A motor's rotor core, 50 mm long, is stacked from this sheet; it carries magnets outside and drives the shaft inside. The shaft's seat is 32.04 across with a keyway 4 wide, whose floor lies 14 from the axis; ten magnets sit round a 56.5 diameter with 1.5 mm between neighbours, in two rows of 25 mm length, the first turned 1.5° one way from the keyway and the second 1.5° the other way; and end rings with ten 5 mm holes on a 46 circle, one of them in line with the keyway, close the core. It passes 19.3 N m at peak and turns at up to 2000 rpm at about 100 °C, and 2,000,000 sheets are needed a year.

Two million flat pieces mean a stamping, in 0.5 mm electrical steel, and one die should serve both magnet rows. The tab in the bore therefore lies 1.5° off a pole's middle. Turned over, the same sheet gives the second row, 3° from the first.

The tab is 3.9 mm wide and 1.8 mm high, which leaves 0.2 mm to the keyway's floor. If it carried all the torque, 19.3 / 0.0153 = 1260 N would press on the 1.2 x 50 mm of flank between its rounded corner and the bore, or 21 MPa. The 32 mm bore grips the shaft by 0.04 mm as well.

Ribs 1.4 mm wide and 0.8 mm high stand between the magnets and place them for gluing. Each pole sends half its flux, from 8.9 mm of rim, through 12.25 mm of core, so the steel is far from full. Five half-sheared pegs, 2 mm across and 0.25 mm high, hold the sheets together. They lie on the 46 circle, so the last ones enter holes in the end ring.

The part in CadQuery (millimetres):

```python
"""Rotor lamination. The tab lies half the rows' offset from a pole, so that the second pack is the first one turned over."""

import cadquery as cq

SHEET = 0.5
INTERLOCK_D = 2
INTERLOCK_H = 0.25
ROTOR_INTERLOCKS = 5
POLES, ROW_OFFSET = 10, 3
CORE_D, CORE_BORE, POLE_RIB_W, POLE_RIB_H = 56.5, 32, 1.4, 0.8
TAB_W, TAB_H = 4, 1.8
BALANCE_PCD = 46


def interlocks():
    """Half-sheared pegs above the sheet, and the pits that they leave below."""
    return [
        cq.Workplane("XY", origin=(0, 0, z))
        .polarArray(BALANCE_PCD / 2, 0, 360, ROTOR_INTERLOCKS)
        .circle(INTERLOCK_D / 2)
        .extrude(INTERLOCK_H)
        for z in (SHEET, 0)
    ]


def rotor_rim():
    rib = (
        cq.Workplane("XY")
        .box(2 * POLE_RIB_H, POLE_RIB_W, SHEET, centered=(True, True, False))
        .edges("|Z")
        .fillet(SHEET / 2)
        .val()
    )
    ribs = (
        cq.Workplane("XY")
        .polarArray(CORE_D / 2, 180 / POLES + ROW_OFFSET / 2, 360, POLES)
        .eachpoint(lambda loc: rib.moved(loc))
    )
    return cq.Workplane("XY").circle(CORE_D / 2).extrude(SHEET).union(ribs)


def rotor_bore():
    tab = (
        cq.Workplane("XY", origin=(CORE_BORE / 2, 0, 0))
        .box(2 * TAB_H, TAB_W - 0.1, SHEET, centered=(True, True, False))
        .edges("|Z")
        .fillet(SHEET)
    )
    return cq.Workplane("XY").circle(CORE_BORE / 2).extrude(SHEET).cut(tab)


# it has a strip of its own and doesn't come from the stator's bore, as the press gives one piece a stroke
pegs, pits = interlocks()
result = rotor_rim().cut(rotor_bore()).union(pegs).cut(pits)
```
